To measure a robot joint's output angle, a magnetic code ring of 63 g has to turn with a 34.5 mm cable tube, yet run true in a ball bearing of its own, and this part joins the three. Measured inward from the outer face of the surrounding lid, the bearing (40 × 52 × 7 mm) lies from 1.5 to 8.5 mm, the ring (40.06 mm bore, to be bonded) from 8.5 to 12.9 mm, and a rotating shaft's end at 17.7 mm; the lid's opening over the bearing is 49.6 mm wide, nothing may stand out of it, and an M2 set screw in the ring, 10.9 mm down, has to reach a flat on the tube. It turns at 100°/s in a dry, closed space, with 1000 needed a year.

Accuracy matters here, and load doesn't: the hub carries 63 g at 100°/s. It is turned from stainless 303, which cuts cleanly and needs no coating in a bearing seat.

One journal of 40.01 mm serves both the bearing, as a light press, and the bonded ring, so the two share an axis. A collar of 42.4 mm, 1.5 mm thick, stops the bearing at the outer end. It clears the lid's opening by 3.6 mm all round and ends flush with the lid. The ring holds the bearing from the other side.

The bore is 34.53 mm and slides on the tube with 0.03 mm of play, so the wall is 2.7 mm. A 2.4 mm cross hole lets the M2 set screw pass through to the tube's flat. The inner end stands 1 mm out of the ring, and stays 3.8 mm off the shaft.

The part in build123d (millimetres):

```python
"""Large encoder hub. z runs outward along the joint's axis, and the lid's outer face lies at z = 237.7."""

import math
from types import SimpleNamespace as Sizes
from build123d import *

PLAY = 0.03  # a spigot is this much under its bore
BEARING_PRESS = 0.01
LEAD_IN = 0.5  # chamfer of bores and spigots
CLEARANCE = {2: 2.4, 3: 3.4, 4: 4.5, 5: 5.5, 6: 6.6, 8: 9, 10: 11, 12: 13.5}
SPLINE_STEP = 2.5  # the circular spline's register for the front plate
RIB, LIP = 1, 1.5  # thickness of the rib behind the shaft seal, and of the lip that a ball bearing stops on
TUBE_STEP = 0.5
BRAKE_PLATE = 3
BRAKE_ROOM = 0.5
BRAKE_HUB = 1  # the hub stands so far out of the disc, which slides free under the motor's code ring
RING_HEIGHT, RING_GAP, RING_SCREW = 4, 1.6, (2, 8)  # code rings; the sensor takes 1 of the gap to its board
TRACKS_APART = 3.6  # a code ring's nonius track lies so far inside its master track; the sensor stands midway between them
HUB_LAND, HUB_NOSE = 1.2, 1  # shoulders of the encoder's bearing; its hub stands so far out of the code ring
BOARD = 1.6
READER_POST = (2, 6)
BOARD_POST = (3, 5)
NOTCH_FLOOR = 1.5
GAP_PAD = 3  # between the driver's power stage and the board mount
BRAKE_ANGLE = 180
SLEEVE = 0.75
LUG_TRIM = 1


def joint_size(**given):
    """A size of joint, with the heights of its stack worked out."""
    s = Sizes(**given)
    s.shoulder = s.bearing_at + s.bearing[2]
    s.cup_at = s.shoulder + 0.5
    s.spline_top = s.cup_at + s.cup_length
    s.spline_at = s.spline_top - s.spline_width
    s.seal_at = s.spline_top + SPLINE_STEP + 0.5
    s.spring_at = s.seal_at + s.seal_width + RIB
    s.front_at = s.spring_at + s.wave.height
    s.case_at = s.spline_top + s.plate
    s.stack_at = s.front_at + s.ball[2] + 2.5
    s.stack_top = s.stack_at + s.stack
    s.ceiling = s.stack_top + s.winding + 1.5
    s.rear_at = s.ceiling + LIP
    s.floor = s.rear_at + s.ball[2]
    s.brake_top = s.floor + s.brake[1]
    s.hub_top = s.brake_top - BRAKE_PLATE + BRAKE_HUB
    s.ring_top = s.brake_top - BRAKE_PLATE + RING_HEIGHT
    s.shaft_top = s.ring_top - s.ring_lip
    s.reader_top = s.ring_top + RING_GAP + BOARD
    s.ring_at = s.reader_top + RING_GAP
    s.mount_at = s.reader_top + READER_POST[1]
    s.mount_top = s.mount_at + s.hub_ball[2] + LIP
    s.driver_at = s.mount_top + GAP_PAD
    s.driver_top = s.driver_at + BOARD
    s.case_top = s.driver_at - BOARD_POST[1] - NOTCH_FLOOR
    s.seat_d = s.ball[0] - 1  # rotor shaft under wave generator, brake hub and code ring
    s.tube_end = s.tube[0] - TUBE_STEP
    s.recess = s.brake[0] / 2 + BRAKE_ROOM
    s.track = round(s.code[0] * s.code[1] / math.pi - TRACKS_APART / 2, 1)
    s.post_top = s.top - s.pocket - s.cap_wall
    s.lug_nose = s.cap_r - s.lug + LUG_TRIM
    s.notch_top = s.stack_at - 0.5
    s.sleeve_high = s.phase_wire + 0.5 + 2 * SLEEVE
    s.lead_at = s.notch_top - s.sleeve_high / 2
    s.running = s.motor_torque / s.torque_constant
    return s


LARGE = joint_size(
    name="Large",
    body=106, rim=232, slant=20, top=287, dome=5, skirt=18, edge=6, cap_wall=3.5,  # barrel radius, rim height on the axis, cap
    cap_screw=(4, 10), cap_r=92, cap_angles=(40, 85, 143, -143, -85, -40), pocket=9, pocket_d=11,
    lug=6, relief=0, spot_d=9,
    rim_height=14, lip_at=1, pilot=60, o_ring=116, dowel=(6, 20), link_plate=20,  # output flange
    bearing=(80, 175, 25), bearing_at=15, rollers=128, roller=10, inner_pcd=102, outer_pcd=156,
    link_screw=(8, 50), bearing_screw=(6, 30), link_thread=22.5, bearing_thread=13,
    unit_screw=(8, 50), unit_seat=18, unit_thread=18, coupling=7, web=5, plate_screw=(4, 12), lead_notch=18,
    gear=50, ratio=160, cup_d=127, cup_length=57, boss_d=80, boss=10, boss_bore=40, cup_pcd=60, cup_screw=(12, 25), cup_thread=18,
    spline_d=170, spline_width=22, spline_pcd=150, gear_bore=135, spline_screw=(8, 50), spline_thread=16,
    tube=(35, 1.5), shaft_bore=38, ball=(50, 65, 7), seal_width=8, v_ring=(4, 6), plate=8, case_flange=6, flange_d=168, case_d=134,
    stator=115, stack=60, winding=6.5, gap_d=87, rotor_bore=72, slots=24, poles=28, phase_wire=4.5,
    land=2.5, wave=Sizes(width=4, sheet=0.6, height=1.5, free=3.8, newtons=120),  # the rotor bearings' shoulders and spring
    brake=(112, 22, 10), brake_screw=(4, 30), ring_d=66, code=(64, 1.5), ring_lip=0, hub_ball=(40, 52, 7), post_r=62, pad=(50, 16, 37.5),
    driver_r=70, driver_hole=24, mouth=54, plug=(18, 27, 12), motor_plug=(18, 30, 9), pin_pad=6.4, pin_hole=4, harness=9,
    saddles=(-35, 50), snake=9, outlet="outer", fuse=(12.5, 10, 6.5),
    motor_torque=9.6, torque_constant=0.18, gear_torque=(1096, 1534), rated=1000, peak=1534, static=56, amps=90)  # N m, the gear's as highest average and peak; the bearing's kN; the plugs' A


def broken(corners):
    """An outline of (r, z) corners; a third number chamfers that corner."""
    out = []
    for before, here, after in zip(corners[-1:] + corners[:-1], corners, corners[1:] + corners[:1]):
        for r, z, *_ in (before, after) if len(here) > 2 else ():
            share = here[2] / math.dist((r, z), here[:2])
            out.append((here[0] + (r - here[0]) * share, here[1] + (z - here[1]) * share))
        if len(here) == 2:
            out.append(here)
    return out


def section(corners):
    """The half section of a round piece, to revolve about z."""
    with BuildSketch(Plane.XZ) as sketch:
        with BuildLine():
            Polyline(broken(list(corners)), close=True)
        make_face()
    return sketch.sketch


def radial(angle, r, z):
    """On a round wall, with z pointing outward."""
    return Rot(0, 0, angle) * Pos(r, 0, z) * Rot(0, 90, 0)


class FlatHole(BasePartObject):
    """A hole with a flat floor, which clears what stands up to `above` over the face."""

    def __init__(self, d, depth, above=0):
        super().__init__(Solid.make_cylinder(d / 2, depth + above, Plane((0, 0, -depth))), mode=Mode.SUBTRACT)


def encoder_hub_section(s):
    """It runs in a bearing of its own, so the code ring stays centred when the output bearing tilts; the cable tube's flexures take up the offset."""
    bore, journal, collar = (s.tube_end + PLAY) / 2, (s.hub_ball[0] + BEARING_PRESS) / 2, s.hub_ball[0] / 2 + HUB_LAND
    low, shoulder = s.ring_at - HUB_NOSE, s.mount_top - LIP
    return [(bore, low, LEAD_IN), (journal, low, 0.3), (journal, shoulder), (collar, shoulder), (collar, s.mount_top, 0.3), (bore, s.mount_top, 0.3)]


def hub_hole_place(s):
    return radial(BRAKE_ANGLE, s.hub_ball[0] / 2, s.ring_at + RING_HEIGHT / 2)


s = LARGE

with BuildPart() as hub:
    revolve(section(encoder_hub_section(s)), Axis.Z)
    with Locations(hub_hole_place(s)):
        FlatHole(CLEARANCE[RING_SCREW[0]], s.hub_ball[0] / 4, above=1)

result = hub.part
```
